- Crosses the tip of a leaf spring in a folding wheel. Two coils pull on its ends to fold the wheel.
- Datum: a line across the spring, the axis of two pins; x outward along the spring, y along the line.
- Spring: 12 mm wide, ending at x = 2.6, with a paper tongue between it and this part. It must stay square. A 1.6 mm thread-forming screw, 3 mm long, comes through both at x = 0.6.
- Pins: brass nails, 1 × 8 mm, with 2.4 mm left free for the coils' eyes. The eyes sit at y = ±27.2, outside the paper, which spreads as it folds.
- Pull: 0.9 N on each pin.
- Folded, its back is part of a rolling outline about 40 mm across and gets a rubber skin. A neighbouring 0.5 mm rim plate tucks in at its inner lower edge.
- 20 a year.

The ends must reach past the paper while the middle stays slim. The bar is 42 mm long at its front edge, with a 5 mm nose at each end that carries a pin: 52 mm in all. The noses are 2.6 mm wide, the middle 3.9 mm.

It is 2.6 mm thick. Its back slopes down to a 0.9 mm front edge, to follow the folded wheel's round outline. A 0.6 mm bevel at the inner lower edge makes room for the neighbour's rim plate.

Two lugs, 12.2 mm apart, straddle the spring and keep it square. The screw bites in a 1.2 mm hole in the middle. There the coils bend the bar with 0.9 × 27.2 = 24 N mm, about 14 MPa, which sintered PA12 bears easily.

Powder printing makes these small steps without a mould. The pin holes, 1.05 mm by 6.5 mm deep, are cleared with a drill, and the nails are glued in.

The part in build123d (millimetres):

```python
"""Cross bar."""

from build123d import *

LEAF_W = 12
LEAF_PLAY = 0.2
BAR_L = 42
BAR_T = 2.6
BAR_NOSE, BAR_FRONT, BAR_RIDGE, BAR_EDGE_T = 1.3, 2.6, 0.5, 0.9  # the first three from the pins' axis
BAR_NOSE_L = 5  # a nose at each end carries the pin out past the paper, which spreads as it wraps
BAR_UNDERCUT, BAR_PILOT_D, BAR_LUG = 0.6, 1.2, 1  # lugs keep the leaf square
BAR_SCREW_OFF = 0.6  # the screw stands in the middle of the bar's section, ahead of the pins' axis
PIN_HOLE_D, PIN_HOLE_DEPTH = 1.05, 6.5
PIN_SEAT = BAR_L / 2 + BAR_NOSE_L
BAR_BACK = [(BAR_FRONT, BAR_EDGE_T - BAR_T / 2), (BAR_RIDGE, BAR_T / 2), (-BAR_NOSE, BAR_T / 2)]


def along_bar(section):
    """A section about the pins' axis, as long as the bar with its noses, and cut back to the noses' width there."""
    with BuildPart() as strip:
        with BuildSketch(Plane.XZ):
            Polygon(*section, align=None)
        extrude(amount=PIN_SEAT, both=True)
        with BuildSketch():
            Polygon((BAR_FRONT + BAR_T, BAR_L / 2 - BAR_T), (BAR_FRONT + BAR_T, PIN_SEAT), (BAR_NOSE, PIN_SEAT), (BAR_NOSE, BAR_L / 2 + BAR_FRONT - BAR_NOSE), align=None)
            mirror(about=Plane.XZ)
        extrude(amount=BAR_T, both=True, mode=Mode.SUBTRACT)
    return strip.part


def bar_body():
    with BuildPart() as bar:  # the next stiffener wraps under its undercut
        add(along_bar([*BAR_BACK, (-BAR_NOSE, BAR_UNDERCUT - BAR_T / 2), (BAR_UNDERCUT - BAR_NOSE, -BAR_T / 2), (BAR_FRONT, -BAR_T / 2)]))
        with Locations((BAR_FRONT, 0, -BAR_T / 2)):
            with GridLocations(0, LEAF_W + LEAF_PLAY + BAR_LUG, 1, 2):
                Box(BAR_FRONT, BAR_LUG, BAR_LUG, align=(Align.MAX, Align.CENTER, Align.MAX))
    return bar.part


with BuildPart() as bar:
    add(bar_body())
    with Locations((BAR_SCREW_OFF, 0)):
        Hole(BAR_PILOT_D / 2)
    for end in (-1, 1):
        with Locations(Plane((0, end * PIN_SEAT, 0), z_dir=(0, end, 0))):
            Hole(PIN_HOLE_D / 2, PIN_HOLE_DEPTH)

result = bar.part
```
